This is the core of a ball launcher's throwing wheel, which is 110 mm across and 50 mm wide with at least 7 mm of rubber moulded round it, and turns at up to 6,000 rpm. From the wheel's middle plane, the 12 mm motor shaft has a shoulder 27 mm toward the motor and ends 4.5 mm beyond the plane, where an M4 screw with a 20 mm washer pulls the wheel on; a 4 × 4 × 16 mm key, centred 6 mm toward the motor, stands 1.5 mm proud. Each ball presses the rim with up to 400 N and drags it with up to 280 N, the motor's two M5 screws (9.5 mm heads, 24 mm from the axis) must be reachable with the wheel on, and 4,000 wheels are made a year.

At 6,000 rpm the rim has to run true to the bore, so a die-cast A380 blank has shoulder, bore and most of the rim turned in one chucking. At 4,000 a year the casting die saves cutting each hub from solid bar.

The rim is 94 mm across, which leaves 8 mm for rubber, and its wall is 3.5 mm at the edges and 4.1 mm at the central web. The 22 mm boss runs from 27 mm on the motor side to 5 mm on the other. It ends 0.5 mm past the shaft, so the washer clamps the hub and not the shaft's end.

The drag peaks at 280 × 0.055 = 15 N m. If the key took it all, it would bear on the broached keyway with about 140 MPa, which A380 only just stands; but most of it comes from the inertia of rim and rubber. Four 11 mm windows at 24 mm radius let screws and driver through. A raised ring on the web gives metal to drill away for balancing.

CAD program (FreeCAD, mm):

```python
"""Launch hub. Rim and bore are turned together. With its tread on, the wheel is balanced to grade G6.3 by spotting the land on its web."""

import math

import FreeCAD as App
import Part
from FreeCAD import Vector

WHEEL_W = 50
LEAD_IN = 0.4  # chamfer at the bore's motor end
MOTOR_SCREW_R = 24
MOTOR_SHAFT_D = 12
KEY_W = 4
KEYWAY_TO = 7.8
HUB_R, HUB_WALL, HUB_BOSS_D, HUB_BOSS, HUB_WINDOW_D, BALANCE_LAND = 47, 3.5, 22, (-5, 27), 11, (32, 39, 1.5)


def rounded(points, radius):
    """A polygon with round corners; radius is one size, or one for each corner (0: sharp)."""
    radii = radius if isinstance(radius, list) else [radius] * len(points)
    points = [Vector(x, 0, z) for x, z in points]
    stops = []
    for i, (point, r) in enumerate(zip(points, radii)):
        if r:
            before = (points[i - 1] - point).normalize()
            after = (points[(i + 1) % len(points)] - point).normalize()
            angle = before.getAngle(after) / 2
            reach = r / math.tan(angle)
            middle = point + (before + after).normalize() * (r / math.sin(angle) - r)
            stops.append([point + before * reach, middle, point + after * reach])
        else:
            stops.append([point])
    edges = []
    for i, stop in enumerate(stops):
        if len(stop) == 3:
            edges.append(Part.Arc(*stop).toShape())
        edges.append(Part.LineSegment(stop[-1], stops[(i + 1) % len(stops)][0]).toShape())
    return Part.Face(Part.Wire(edges))


def launch_hub_body(rim, bore):
    """Points are (radius, z), with z toward the motor. rim: its outside, toward +z; bore: back toward -z. The driver reaches the motor's screws through the web."""
    half, web, boss, inner, (land_in, land_out, land) = WHEEL_W / 2, HUB_WALL / 2, HUB_BOSS_D / 2, HUB_R - HUB_WALL - 0.6, BALANCE_LAND
    corners = [(boss + 0.6, -web), (inner, -web), (inner, web), (boss + 0.6, web)]
    lands = [(land_in - land, -web), (land_in, -web - land), (land_out, -web - land), (land_out + land, -web)]
    outline = [(boss + 0.4, HUB_BOSS[0]), corners[0], *lands, corners[1], (inner + 0.6, -half), *rim, (inner + 0.6, half), *corners[2:], (boss, bore[0][1]), *bore]
    profile = rounded(outline, [1.5 if point in corners else 0 for point in outline])
    hub = profile.revolve(Vector(0, 0, 0), Vector(0, 0, 1), 360)
    for angle in (0, 90, 180, 270):
        centre = App.Rotation(Vector(0, 0, 1), angle).multVec(Vector(MOTOR_SCREW_R, 0, 0))
        for way in (Vector(0, 0, 1), Vector(0, 0, -1)):
            hub = hub.cut(Part.makeCone(HUB_WINDOW_D / 2, HUB_WINDOW_D / 2 + 0.1, web, centre, way))
    return hub


r, (low, high) = MOTOR_SHAFT_D / 2, HUB_BOSS
hub = launch_hub_body([(HUB_R, -WHEEL_W / 2), (HUB_R, WHEEL_W / 2)], [(r + LEAD_IN, high), (r + 0.005, high - LEAD_IN), (r + 0.005, low)])
keyway = Part.makeBox(KEYWAY_TO, KEY_W, 2 * high, Vector(0, -KEY_W / 2, -high))

result = hub.cut(keyway)
Part.show(result)
```
